This floor plate of a demolition robot, 60 a year, carries a slewing arm that tips with 3.5 kNm, and an oil tank behind it. With x forward from the machine's middle and y to the left, it lies between side plates at y = ±244.6 and rests on ten M12 threads at y = ±153, x = -99, -51, 170, 212 and 320; at x = 72 sits the slew drive, 330 mm across its round foot, with a 191.9 mm pilot 4 mm high and eight M12 threads on a 284 mm circle, the first 22.5° off the x axis. In front, the drive's worm case reaches out over the plate, 2 mm above the foot's face. The tank has M10 studs at (-300, -148), (-212, -148), (-212, 148) and (-360, 148), couplings up to 46, 30 and 24 mm across at x = -255.5, y = 92, -25 and -135, and a 28 mm drain at (-410, 135), while cables pass near (-406, -59) and hoses near (-148, -138).

The slew drive decides this part. Its bearing needs a flat seat, and a plate welded between two sides doesn't stay flat. I cut the deck from 9.53 mm S355 by laser, weld it in, and only then face a seat 336 mm across and 1 mm deep and bore the pilot to 192 mm. The seat leaves 3 mm round the drive's foot and 8.5 mm of plate under it. It mustn't go deeper, as the worm case clears the unfaced plate in front by only 2 - 1 = 1 mm.

The tipping moment pulls the worst drive screw with 4 × 3.5 kNm / (8 × 0.284 m) = 6.2 kN, which is little for an M12.

The plate is 918 mm long and 489.3 wide. All screw holes have clearance, 13.5 and 11 mm, as the threads sit in the neighbours. The coupling holes are 20 mm larger than the couplings' bodies, so the tank drops in complete. Two slots with rounded corners, 58 x 204 and 40 x 44 mm, pass cables and hoses.

The part in CadQuery (millimetres):

```python
"""Deck."""

import math
import cadquery as cq

T6 = 6.35
T10 = 9.53
CLEAR = {4: 4.5, 6: 6.6, 8: 9, 10: 11, 12: 13.5}  # clearance holes
TUB_IN = 170
BEAM_X = -80
RAIL_WIDTH = 34
RAIL_Y = TUB_IN - RAIL_WIDTH / 2
RAIL_SCREWS = (170, 212, 320)
PAD_X = BEAM_X + T10 / 2
PAD_SCREW = 24
DECK_HALF, DECK_REAR, DECK_FRONT = 251, -460, 458
DECK_IN = DECK_HALF - T6
TANK_BACK = -318
TANK_FRONT = -193
TANK_X = (TANK_BACK + TANK_FRONT) / 2
TANK_STUDS = [(-300, -148), (-212, -148), (-212, 148), (-360, 148)]
STUBS = {"Suction stub": (92, 40, 36, 24), "Return stub": (-25, 24, 22, 12), "Case drain stub": (-135, 18, 16, 7)}  # y, body, thread, bore: 28L, 15L and 10L of ISO 8434-1
SOCKET = (28, 14)
DRAIN_PLUG = (-410, 135)
DECK_SLOTS = [(-406, -59, 58, 204), (-148, -138, 40, 44)]  # for cables and slew hoses: x, y, length, width
SLEW_X = 72
SLEW_R = 165
SLEW_PILOT = 192
SEAT_DEPTH = 1
SLEW_BOLTS = [(142 * math.cos(a), 142 * math.sin(a)) for a in (math.radians(22.5 + 45 * k) for k in range(8))]


def deck_screws():
    return [(x, y) for x in (PAD_X - PAD_SCREW, PAD_X + PAD_SCREW, *RAIL_SCREWS) for y in (-RAIL_Y, RAIL_Y)]


part = (
    cq.Workplane("XY", origin=((DECK_REAR + DECK_FRONT) / 2, 0, 0))
    .box(DECK_FRONT - DECK_REAR, 2 * DECK_IN, T10, centered=(True, True, False))
    .faces(">Z")
    .workplane(origin=(0, 0, 0))
    .pushPoints([(SLEW_X, 0)])
    .hole(SLEW_PILOT)
    .pushPoints(deck_screws() + [(SLEW_X + x, y) for x, y in SLEW_BOLTS])
    .hole(CLEAR[12])
    .pushPoints(TANK_STUDS)
    .hole(CLEAR[10])
    .pushPoints([DRAIN_PLUG])
    .hole(SOCKET[0] + 20)
)
for y, body, _, _ in STUBS.values():
    part = part.pushPoints([(TANK_X, y)]).hole(body + 20)
for x, y, length, width in DECK_SLOTS:
    window = cq.Workplane("XY", origin=(x, y, 0)).rect(length, width).extrude(T10).edges("|Z").fillet(10)
    part = part.cut(window)

seat = cq.Workplane("XY", origin=(SLEW_X, 0, T10)).circle(SLEW_R + 3).extrude(-SEAT_DEPTH)

result = part.cut(seat)
```
